Grippers of several makes are screwed to the end of a palletizing robot. This flange sits between its last reducer and the tool.

Datum: the reducer's output face and axis.

- Reducer output: 66 mm across, standing 8 mm proud of its case, with eight M5 threads evenly spaced on a 52 circle.
- Tool face to ISO 9409-1-63-4-M6: 80 mm outside, four M6 on a 63 circle, a 40 H7 recess and a 6 mm dowel hole. It lies 12 mm from the datum.
- Loads: 170 N m of twist and 150 of tilt at a peak.
- To set the axis to zero, a 6 mm key is laid across this piece and a slot in the wrist's rim beside it.
- No screw head may stand above the tool face.
- Tools are changed often. Indoors; 200 a year.

Two screw patterns have to share an 80 mm disc. The eight M5 stand on the 52 circle, turned so that the four M6 threads fall between them. Their heads are sunk 5.5 mm, below the tool face.

Friction carries the twist: 170 / (0.15 × 8 × 0.026) = 5.4 kN per screw, which an M5 of class 12.9 holds easily. The M6 threads run through the full 12 mm, and C45 stands frequent tool changes better than aluminium.

A lip, 2 mm deep, fits round the reducer's 66 mm output and centres the flange. It stays 6 mm clear of the case. It would also cover 1.5 mm of each M6 hole's far end if these holes stopped at 12 mm, and drill and tap must come out there. So the four run on through the lip, 14 mm in all, and the lip's bore is deburred after tapping. On the tool side is the 40 mm recess, 6 deep, with a 16 mm hole through the rest. Only a thin rim, a little over 1 mm, is left between recess and screw heads.

A 6 mm slot, open at the edge, takes the zeroing key. The piece is turned, then drilled, tapped, reamed, slotted and blackened.

CAD program (FreeCAD, mm):

```python
"""Tool flange. Z runs along the reducer's axis toward the tool, from the wrist's bending axis: the datum, the reducer's output face, lies at Z = 118, and the tool face at Z = 130."""

import math
import FreeCAD as App
import Part
from FreeCAD import Vector

CLEAR = {3: 3.4, 4: 4.5, 5: 5.5, 6: 6.6, 8: 9, 10: 11, 12: 13.5, 16: 17.5}
LEAD = 0.5  # lead-in chamfer
REAM_STOCK, REAM_PILOT = 0.2, 1.5  # the drill before a reamer is so much smaller, and goes so much deeper
GAUGE_D = 6  # width of the key that sets the axis to zero
GAUGE_SLOT = (12, 16)


def polar(r, degrees, z=0):
    return Vector(r * math.cos(math.radians(degrees)), r * math.sin(math.radians(degrees)), z)


def ring(r, count, z, start=0):
    return [polar(r, start + 360 * k / count, z) for k in range(count)]


def both(size):
    return (-size, size)


FLANGE_OUT = 130
J6_OUTPUT_R = 33
J6_OUTPUT_END = 118
TOOL_R, TOOL_CIRCLE, TOOL_RECESS = 40, 31.5, 20  # ISO 9409-1-63-4-M6
TOOL_PROFILE = [(8, J6_OUTPUT_END, LEAD), (J6_OUTPUT_R, J6_OUTPUT_END), (J6_OUTPUT_R, J6_OUTPUT_END - 2, LEAD), (TOOL_R, J6_OUTPUT_END - 2, LEAD), (TOOL_R, FLANGE_OUT, LEAD), (TOOL_RECESS, FLANGE_OUT, LEAD), (TOOL_RECESS, FLANGE_OUT - 6), (8, FLANGE_OUT - 6, LEAD)]
TOOL_HOLES = [polar(26, a + b, FLANGE_OUT) for a in (45, 135, 225, 315) for b in both(22.5)]
TOOL_THREADS = ring(TOOL_CIRCLE, 4, FLANGE_OUT, 45)
TOOL_DOWEL = [polar(TOOL_CIRCLE, 90, FLANGE_OUT)]
TOOL_GAUGE = Vector(TOOL_R - 2.5, 0, J6_OUTPUT_END - 3)


def chamfered(profile):
    """A profile's corners; a third number chamfers that corner."""
    points = []
    for k, p in enumerate(profile):
        size = p[2] if len(p) > 2 else 0
        for q in (profile[k - 1], profile[(k + 1) % len(profile)]) if size else (p,):
            step = size / math.dist(p[:2], q[:2]) if size else 0
            points.append((p[0] + (q[0] - p[0]) * step, p[1] + (q[1] - p[1]) * step))
    return points


def turned(profile):
    """Revolves a profile of (radius, height) about Z."""
    points = [Vector(r, 0, z) for r, z in chamfered(profile)]
    face = Part.Face(Part.makePolygon(points + points[:1]))
    return face.revolve(Vector(0, 0, 0), Vector(0, 0, 1), 360)


def drill(shape, at, *sizes):
    """Cuts holes down from their mouths, in steps of (d, depth)."""
    for d, depth in sizes:
        shape = shape.cut([Part.makeCylinder(d / 2, depth, p, Vector(0, 0, -1)) for p in at])
    return shape


def gauge_slot(place):
    """A slot for the gauge key, open toward +X."""
    length, height = GAUGE_SLOT
    end = Part.makeCylinder(GAUGE_D / 2, height, place)
    sides = Part.makeBox(length, GAUGE_D, height, place - Vector(0, GAUGE_D / 2, 0))
    return end.fuse(sides)


flange = turned(TOOL_PROFILE)
flange = drill(flange, TOOL_HOLES, (CLEAR[5], FLANGE_OUT - J6_OUTPUT_END), (9.5, 5.5))
flange = drill(flange, TOOL_THREADS, (6, FLANGE_OUT - J6_OUTPUT_END + 2))  # on through the lip, so that drill and tap come out
flange = drill(flange, TOOL_DOWEL, (6, 7), (6 - REAM_STOCK, 7 + REAM_PILOT))
flange = flange.cut(gauge_slot(TOOL_GAUGE))

result = flange.removeSplitter()
Part.show(result)
```
